The cut end of a branch cable, anywhere from 7 to 15.5 mm over its insulation, has to be kept dry outdoors by a cover that a gloved fitter pushes on by hand and can't drop. It stays tied to a cable connector through a 3 mm square hole, 3 mm deep, in an ear, centred 13.8 mm from the branch's axis; behind the hole is a room 8.2 × 3.4 mm. Until it is used it may be stowed between two rails 24.4 mm apart, with a 2.2 mm slot under their lips, which are 22.2 mm apart. We need 200,000 a year, at low cost.

One cover for such a range must stretch, so it is TPE. The bore is 16.5 mm and parallel for the first 11.5 mm, which lets the largest cable start easily, then becomes a cone with a 1 mm wall. Twelve ring lips, 0.8 mm high and 3 mm apart, narrow from 14.9 to about 5.8 mm. A 7 mm cable goes about 37 mm deep, where only the last lip grips it firmly, so that size needs the wet test most.

Injection moulding makes the cap, its strap and its stud in one piece, and the lips are low enough to strip off the core. Moulded in the curve in which it hangs from the ear, the strap would trap the core: the tag and stud would lie straight in front of the mouth, 0.5 to 9.5 mm from the cap's axis, and the core there is 8.25 mm in radius. So the strap is moulded straight out sideways from the flange, 41 mm from its rim to the stud, which keeps the tag and stud at least 47 mm from the axis and leaves nothing in front of the mouth; it is soft enough to bend round to the ear. The strap is 2 × 2.6 mm. It ends in a 2.8 mm square stud with barbs 4 mm wide, which squeeze through the hole and open behind it. The flange, 24 mm across and 2 thick, slides between the rails. Six ribs run along the outside. Next to the flange they measure 23 mm across and catch on the rails' lips, so the cap is stowed turned, with neither a rib nor the strap facing a rail.

CAD program (CadQuery, mm):

```python
"""End cap, drawn off the branch: origin at the mouth's centre, Y along the cap's axis to its tip, the strap as moulded, out along negative X."""

import cadquery as cq

CAP_L, CAP_FLANGE_D, CAP_FLANGE_T, CAP_BASE_D, CAP_TIP_D, CAP_TIP_L = 49, 24, 2, 22, 7.2, 7
CAP_MOUTH_D, CAP_RIBS, CAP_RIB_D, CAP_LIP_PITCH = 16.5, 6, 1.8, 3
CAP_WALL, CAP_LIPS, CAP_LIP = 1, 12, 0.8
STRAP_T, STRAP_W = 2, 2.6
STRAP_L = 41  # from the flange's rim to the stud
TAG_T, TAG_W, TAG_L = 3, 6, 8.5
STUD_W = 2.8
STUD_L = 3
BARB_W = 4
BARB_L = 3


def mirrored(half):
    return [(-x, *rest) for x, *rest in half] + half[::-1]


def cap_bore():
    """Parallel for the largest cable, then a thin-walled cone that stretches; ring lips grip each size."""
    neck, end = CAP_L - CAP_TIP_L, CAP_L - 2 * CAP_WALL
    slope, narrow = (CAP_BASE_D - CAP_TIP_D) / 2 / (neck - CAP_FLANGE_T), CAP_TIP_D / 2 - CAP_WALL
    lip = [(0, -1), (CAP_LIP, 0), (CAP_LIP, 0.4), (0, 1.1)]
    steps = [(0, 0), *[(dr, (k + 1) * CAP_LIP_PITCH + dy) for k in range(CAP_LIPS) for dr, dy in lip], (0, neck)]
    wall = [(min(CAP_MOUTH_D / 2, narrow + (neck - y) * slope) - dr, y) for dr, y in steps]
    return (
        cq.Workplane("XY")
        .polyline([(0, 0), *wall, (narrow - 0.5, end), (0, end)])
        .close()
        .revolve(360, (0, 0, 0), (0, 1, 0))
    )


neck = CAP_L - CAP_TIP_L
anchor = (-CAP_FLANGE_D / 2 - STRAP_L, TAG_T, 0)

cap = (
    cq.Workplane("XY")
    .polyline([(0, 0), (CAP_FLANGE_D / 2, 0), (CAP_FLANGE_D / 2, CAP_FLANGE_T), (CAP_BASE_D / 2, CAP_FLANGE_T),
               (CAP_TIP_D / 2, neck), (CAP_TIP_D / 2 - 0.2, CAP_L), (0, CAP_L)])
    .close()
    .revolve(360, (0, 0, 0), (0, 1, 0))
    .edges(">Y")
    .fillet(1)
)

(r0, y0), (r1, y1) = (CAP_BASE_D / 2 - 0.2, 1), (CAP_TIP_D / 2 - 0.8, neck + 2)
rib = (
    cq.Workplane("XZ", origin=(r0, y0, 0))
    .circle(CAP_RIB_D / 2)
    .workplane(offset=y0 - y1)
    .center(r1 - r0, 0)
    .circle(CAP_RIB_D / 2)
    .loft()
)
for k in range(CAP_RIBS):
    cap = cap.union(rib.rotate((0, 0, 0), (0, 1, 0), 360 * (k + 0.5) / CAP_RIBS))

# the strap runs straight out sideways, flush with the mouth, so that the core can come out
root = 2 - CAP_FLANGE_D / 2
strap = (
    cq.Workplane("XY")
    .polyline([(root, 0), (anchor[0], 0), (anchor[0], STRAP_T), (root, STRAP_T)])
    .close()
    .extrude(STRAP_W / 2, both=True)
)

tag = (
    cq.Workplane("XZ", origin=anchor)
    .center((TAG_L - TAG_W) / 2, 0)
    .slot2D(TAG_L, TAG_W)
    .extrude(TAG_T)
)

# square stud with two barbs
stud = (
    cq.Workplane("XY", origin=anchor)
    .polyline(mirrored([(STUD_W / 2, 0), (STUD_W / 2, STUD_L), (BARB_W / 2, STUD_L), (BARB_W / 2, STUD_L + 0.5),
                        (STUD_W / 3, STUD_L + BARB_L)]))
    .close()
    .extrude(STUD_W / 2, both=True)
)

result = cap.union(strap).union(tag).union(stud).cut(cap_bore())
```
